A floor robot's bumper floats on its body: 3 mm back and 2 mm to either side. This piece closes the bumper's left half from below and keeps it on. Heights are from the floor, radii from the robot's centre, bearings from the nose.

- Bumper foot: face at z 21.8, radius 159.3 to 161.3, with 1.75 pilot holes in bosses at radius 158.3, bearings 8.3, 33.6, 56.2 and 79.2°.
- Body lugs: z 22 to 24, at bearings 21 and 84°. Each has a V-shaped window that centres a 2.8 mm round at radius 151.6.
- Body front: radius 146, with swellings to 152.2 at the nose (±20 wide), 150.4 near bearing 50° and 155.8 near 72°. These may serve as end stops.
- The body behind the bumper begins at y = 0.6 + 0.42 (x − 160.5), nose at −y.
- Sills 15 mm high must pass beneath.
- Someone may lift the whole robot, 27 N, by the bumper.
- 200,000 a year.

Lifting the bumper must lift the robot, so the strip reaches inward under the body's lugs, to radius 149.5, with 0.2 mm between them. It is a flat ABS moulding, 3.8 thick, with its underside at z 18, clear of a 15 mm sill.

Two pegs, 2.8 across and 2.2 high, stand in the lugs' V windows and centre the bumper. The inner edge follows the body's swellings at 3 mm ahead and 2 mm aside, so the strip itself stops the bumper whichever way it is pushed. Near bearing 72° this leaves a neck of about 3 mm, the strip's narrowest section.

Four screws go up into the bumper's foot. Their heads lie sunk 1.9 deep, with 1.9 of plastic above them. The 4.9 mm recesses for the heads reach radius 160.7, so each cuts into the chamfer and leaves a skin of under 0.6 outside the head. That skin may chip, but the heads bear on the plastic above and not on it. The lower outside edge is chamfered, and the mould parts just above that chamfer. The rear end stops 3.4 short of the body, 0.4 more than the stroke.

The model, in CadQuery:

```python
"""Left bumper strip."""

import math
import cadquery as cq

DRAFT = 0.6  # degrees, in the screw-head recesses and the cut-outs round the body's swellings; the inner arc leans 3, and the other upright walls are straight
CLEAR = 2.4
RIM = 160.5  # body radius
BELLY = 10  # underside of the chassis floor
SEAM = 22  # chassis meets top shell
JOINT_Y, JOINT_SLOPE = 0.6, 0.42  # slanted gap behind the bumper, at the rim
TOP = 71.5
BUMPER_OUT = 161.3
BUMPER_FOOT, STRIP_Z, STRIP_IN = 21.8, 18, 149.5
STROKE, SWAY = 3, 2  # it floats: back by the stroke, and as it goes back, to either side
STRIP_SCREWS, STRIP_SCREW_R = (8.3, 33.6, 56.2, 79.2), 158.3
LUGS, LUG_R, LUG_T, PEG_D = (21, 84), 151.6, 2, 2.8  # guide the bumper
DROP_SENSORS = ((0, 146.8), (72.2, 150))  # bearing, radius
BRUSH = (102, -86)


def bearing(r, angle):
    return r * math.cos(math.radians(angle - 90)), r * math.sin(math.radians(angle - 90))


LUG_PEGS = [bearing(LUG_R, angle) for angle in LUGS]
STRIP_HOLES = [bearing(STRIP_SCREW_R, angle) for angle in STRIP_SCREWS]


def behind(shift=0):
    """All that lies behind the slanted gap."""
    line = [(x, JOINT_Y + shift + JOINT_SLOPE * (x - RIM)) for x in (125, 260)]
    return (
        cq.Workplane("XY", origin=(0, 0, BELLY))
        .polyline([*line, (260, 260), (125, 260)])
        .close()
        .extrude(TOP - BELLY)
    )


def swelling(x0, x1, y0, y1, r):
    """A rounded rectangle that widens from the strip's underside to its top."""
    outline = cq.Sketch().rect(x1 - x0, y1 - y0).vertices().fillet(r)
    return (
        cq.Workplane("XY", origin=((x0 + x1) / 2, (y0 + y1) / 2, STRIP_Z))
        .placeSketch(outline)
        .extrude(BUMPER_FOOT - STRIP_Z, taper=-DRAFT)
    )


def bulges(by=0):
    """Where the front of the chassis swells round brushes and drop sensors."""
    nose, side = DROP_SENSORS[0][1] + 5.4, DROP_SENSORS[1][1] + 5.4
    height = BUMPER_FOOT - STRIP_Z
    base = cq.Workplane("XY", origin=(0, 0, STRIP_Z))
    brush = base.center(*BRUSH).circle(17 + by).extrude(height, taper=-DRAFT)
    limit = base.circle(side + 0.4 + by).extrude(height, taper=-DRAFT)  # leaves the bumper's strips a neck of 3
    front = swelling(-20 - by, 20 + by, -nose - by, -130, 4 + by)
    flank = (
        swelling(-22 - by, 13.7 + by, -side - by, -130, 4 + by)
        .rotate((0, 0, 0), (0, 0, 1), DROP_SENSORS[1][0])
        .intersect(limit)
    )
    return brush, front, flank


START, END = 0.05, 90  # bearings

strip = (
    cq.Workplane("XZ")
    .polyline([
        (STRIP_IN, STRIP_Z),
        (BUMPER_OUT - 1, STRIP_Z),
        (BUMPER_OUT, STRIP_Z + 1.2),
        (BUMPER_OUT, BUMPER_FOOT),
        (STRIP_IN + 0.2, BUMPER_FOOT),
    ])
    .close()
    .revolve(END - START, (0, 0), (0, 1))
    .rotate((0, 0, 0), (0, 0, 1), START - 90)
    .cut(behind(-STROKE - 0.4))
)

# bears on the chassis at the end of the stroke, whichever way it goes
for bulge in bulges(SWAY):
    strip = strip.cut(bulge.translate((0, SWAY - STROKE, 0)))

pegs = (
    cq.Workplane("XY", origin=(0, 0, BUMPER_FOOT))
    .pushPoints(LUG_PEGS)
    .circle(PEG_D / 2)
    .extrude(SEAM + LUG_T - BUMPER_FOOT)
)
strip = strip.union(pegs)

seat = STRIP_Z + 1.9
heads = (
    cq.Workplane("XY", origin=(0, 0, STRIP_Z - 1))
    .pushPoints(STRIP_HOLES)
    .circle(4.9 / 2)
    .extrude(seat - STRIP_Z + 1, taper=DRAFT)
)
shanks = (
    cq.Workplane("XY", origin=(0, 0, seat))
    .pushPoints(STRIP_HOLES)
    .circle(CLEAR / 2)
    .extrude(5)
)
result = strip.cut(heads).cut(shanks)
```
